- An upright at each end of a tiny flapping robot's frame. It holds the fixed end of the wing's drive linkage.
- Datum: x from the robot's middle, z from the actuator's axis.
- Rails: inner faces at z = ±3.6, each 0.16 thick, with a slot 0.20 wide from x = 6.71 to 7.29.
- Web: a crossing plate 0.16 thick at x = 6.40, with tabs 0.9 high at z = 0 and ±2.7 that come through this piece.
- Linkage: a flat link is glued to the front face from x = 6.48 to 6.98, between z = -0.6 and +0.6.
- Load: 0.2 N along x at z = 0, reversing 280 times a second.
- 1,300 V parts are near; the piece must not conduct.
- Quantity: 40 a year.

The load lies in the plane of the piece, so a flat strip on edge resists it well. It is laser-cut from 0.16 mm phenolic laminate, which insulates.

The stem is 0.8 mm wide, from x = 6.1 to 6.9. The link reaches 0.08 mm past that, so a middle lug 1.5 mm high backs it, with 0.15 to spare above and below for glue. Lugs 0.7 high at both ends widen the feet and carry tabs 0.5 mm long for the rail slots. Two bays between the lugs save weight, with 0.2 mm radii in their corners.

If this post carried all of the 0.2 N on simply held ends, the stem just beyond the middle lug would see 0.285 N mm on a section modulus of 0.017 mm³, or 17 MPa. Three slots of 0.20 x 0.98 mm take the web's tabs.

The part in FreeCAD (millimetres):

```python
"""Rear post. Its middle lug grounds the four-bar; the end lugs brace it on the rails.

Drawn flat: x is the brief's x, y is the brief's z, and the thickness runs up from the program's z = 0.
"""

import FreeCAD as App
import Part
from FreeCAD import Vector

FRAME_T = 0.16
SLOT_W = FRAME_T + 0.04  # with room for glue and a sheet 8% over size
TAB_PLAY = 0.08  # along a slot; the slots need a micromachining laser that holds 0.01
FRAME_H = 7.2  # between the rails
POST_X = (6.1, 6.9)
LUG_X, GROUND_LUG_H, END_LUG_H, LUG_R = 7.45, 1.5, 0.7, 0.2
REAR_TAB_X = (6.75, 7.25)
WEB_X = 6.4
WEB_TAB, WEB_TAB_PITCH = 0.9, 2.7  # three into each post


def band(x0, x1, height):
    """Plate from x0 to x1, centred on y = 0."""
    return Part.makeBox(x1 - x0, height, FRAME_T, Vector(x0, -height / 2, 0))


post = band(POST_X[0], LUG_X, FRAME_H)
post = post.fuse(band(*REAR_TAB_X, FRAME_H + 2 * FRAME_T)).removeSplitter()

bay = (FRAME_H - GROUND_LUG_H) / 2 - END_LUG_H
opening = band(POST_X[1], 2 * LUG_X - POST_X[1], bay)
opening = opening.makeFillet(LUG_R, [e for e in opening.Edges if e.BoundBox.ZLength > FRAME_T / 2])
slot = band(WEB_X - SLOT_W / 2, WEB_X + SLOT_W / 2, WEB_TAB + TAB_PLAY)

cuts = [opening.translated(Vector(0, side * (GROUND_LUG_H + bay) / 2, 0)) for side in (-1, 1)]
cuts += [slot.translated(Vector(0, i * WEB_TAB_PITCH, 0)) for i in (-1, 0, 1)]
for c in cuts:
    post = post.cut(c)

result = post.removeSplitter()
Part.show(result)
```
